The last pinion of a servo gearbox turns on a fixed, hardened pin of 1.985 mm and drives the output wheel: 35 teeth, module 0.5, 20°, shift −0.65, axis 11.2 mm away, reduction 3.5:1. With z from the top of the gear beneath it on the same pin, the output wheel spans z 0.1 to 4.6, a brass bush limits the pinion at z 7.5, and a separate steel wheel, 2.4 mm thick with a 4.2 mm bore, must be pressed on with its upper face near z 7.35. It passes on about 0.97 N·m at stall, in both directions, and turns at about 200 rpm in grease; a 9 mm hub stands 9.4 mm from its axis, and the yearly need is 20,000.

A 3.5:1 reduction from 35 teeth gives ten. At stall they carry about 390 N of tangential force over 4.5 mm, or 87 N per millimetre of face, so the pinion is case-hardened 16MnCr5. A shift of +0.55 avoids undercut and thickens the roots. The root diameter of 4.3 mm leaves 1.1 mm of steel round the bore.

The driving wheel is separate, so the hob can run off the end of these teeth. It sits on a ground seat of 4.235 mm, 0.035 mm tight and 2.4 mm long, and butts against the tooth ends. I estimate 1.77 N·m of grip at the loosest, still to be tested.

The whole pinion is 7.3 mm long. Its 4.9 mm of teeth cover the output wheel's full face, and 0.2 mm of end play remains between its neighbours. The bore is reamed to 2.03 mm, since hardening moves it a little, and has 0.3 mm chamfers to find the pin.

CAD program (build123d, mm):

```python
"""Third pinion, drawn upside down: z = 0 is its upper end, at about z 7.35 in the brief, and z runs down from there to the gear beneath."""

import math
from collections import namedtuple
from build123d import *

LEAD_IN = 0.3
EDGE_BREAK = 0.15
PINION_BORE = 2.03
Teeth = namedtuple("Teeth", "module count shift tip backlash pressure", defaults=(0.0, 20))
PINION_3 = Teeth(0.5, 10, 0.55, 6.5)
DEDENDUM, HOB_TIP_R = 1.25, 0.38  # in modules
GEAR_3_L = 7.3
WHEEL_3_T = 2.4
WHEEL_3_BORE = 4.2
WHEEL_3_GRIP = 0.035
ON_FLOOR = (Align.CENTER, Align.CENTER, Align.MIN)


def polar(radius, angle, z=0.0):
    return Vector(radius * math.cos(angle), radius * math.sin(angle), z)


def involute(teeth, inner_d):
    """Radius and angle from the tooth's middle, along a flank from that diameter to the tip."""
    pressure, pitch_r = math.radians(teeth.pressure), teeth.module * teeth.count / 2
    thickness = teeth.module * (math.pi / 2 + 2 * teeth.shift * math.tan(pressure)) - teeth.backlash
    radii = [(inner_d + (teeth.tip - inner_d) * (k / 5) ** 1.5) / 2 for k in range(6)]
    rolls = [math.acos(min(pitch_r * math.cos(pressure) / r, 1)) for r in radii]
    return [(r, thickness / (2 * pitch_r) + math.tan(pressure) - pressure - math.tan(a) + a) for r, a in zip(radii, rolls)]


def root_fillet(teeth):
    """Radius and angle from the tooth's middle, along the curve that the hob's round tip leaves, from the root to the flank."""
    pressure, pitch_r, tip_r = math.radians(teeth.pressure), teeth.module * teeth.count / 2, HOB_TIP_R * teeth.module
    depth = (DEDENDUM - teeth.shift) * teeth.module - tip_r
    land = teeth.module * (math.pi / 4 - (DEDENDUM - HOB_TIP_R) * math.tan(pressure)) - tip_r / math.cos(pressure) + teeth.backlash / 2
    points = []
    for normal in (math.radians(a) for a in (90, 55, 35, 25, teeth.pressure)):
        rolled = depth / math.tan(normal)
        x, y = rolled + tip_r * math.cos(normal), pitch_r - depth - tip_r * math.sin(normal)
        points.append((math.hypot(x, y), math.pi / teeth.count - math.atan2(x, y) + (rolled - land) / pitch_r))
    return points


def toothed(teeth, z=0.0, inner_d=None):
    """The section of a gear at height z, its first tooth on +x; with inner_d, that of a spline, whose roots are plain."""
    root = [] if inner_d else root_fillet(teeth)
    flank = involute(teeth, inner_d or 2 * root[-1][0])
    pitch, edges = 2 * math.pi / teeth.count, []
    for turn in (n * pitch for n in range(teeth.count)):
        rising, falling = [polar(r, turn - a, z) for r, a in flank], [polar(r, turn + a, z) for r, a in reversed(flank)]
        edges += [Edge.make_spline(rising), Edge.make_three_point_arc(rising[-1], polar(teeth.tip / 2, turn, z), falling[0]), Edge.make_spline(falling)]
        if root:
            edges.append(Edge.make_spline([falling[-1], *[polar(r, turn + a, z) for r, a in root[-2::-1]], *[polar(r, turn + pitch - a, z) for r, a in root[:-1] + flank[:1]]]))
        else:
            edges.append(Edge.make_three_point_arc(falling[-1], polar(inner_d / 2, turn + pitch / 2, z), polar(inner_d / 2, turn + pitch - flank[0][1], z)))
    return Face(Wire(edges))


def rims(builder, diameter):
    """The circular edges of that diameter."""
    return builder.edges().filter_by(GeomType.CIRCLE).filter_by(lambda e: abs(2 * e.radius - diameter) < 0.001)


teeth = PINION_3
length = GEAR_3_L
seat_l = WHEEL_3_T
seat_d = WHEEL_3_BORE + WHEEL_3_GRIP
lead_in = LEAD_IN

with BuildPart() as pinion:
    Cylinder(seat_d / 2, seat_l, align=ON_FLOOR)
    chamfer(pinion.edges().group_by(Axis.Z)[0], EDGE_BREAK)
    extrude(toothed(teeth, seat_l), amount=length - seat_l)
    Hole(PINION_BORE / 2)
    chamfer(rims(pinion, PINION_BORE), lead_in)

result = pinion.part
```
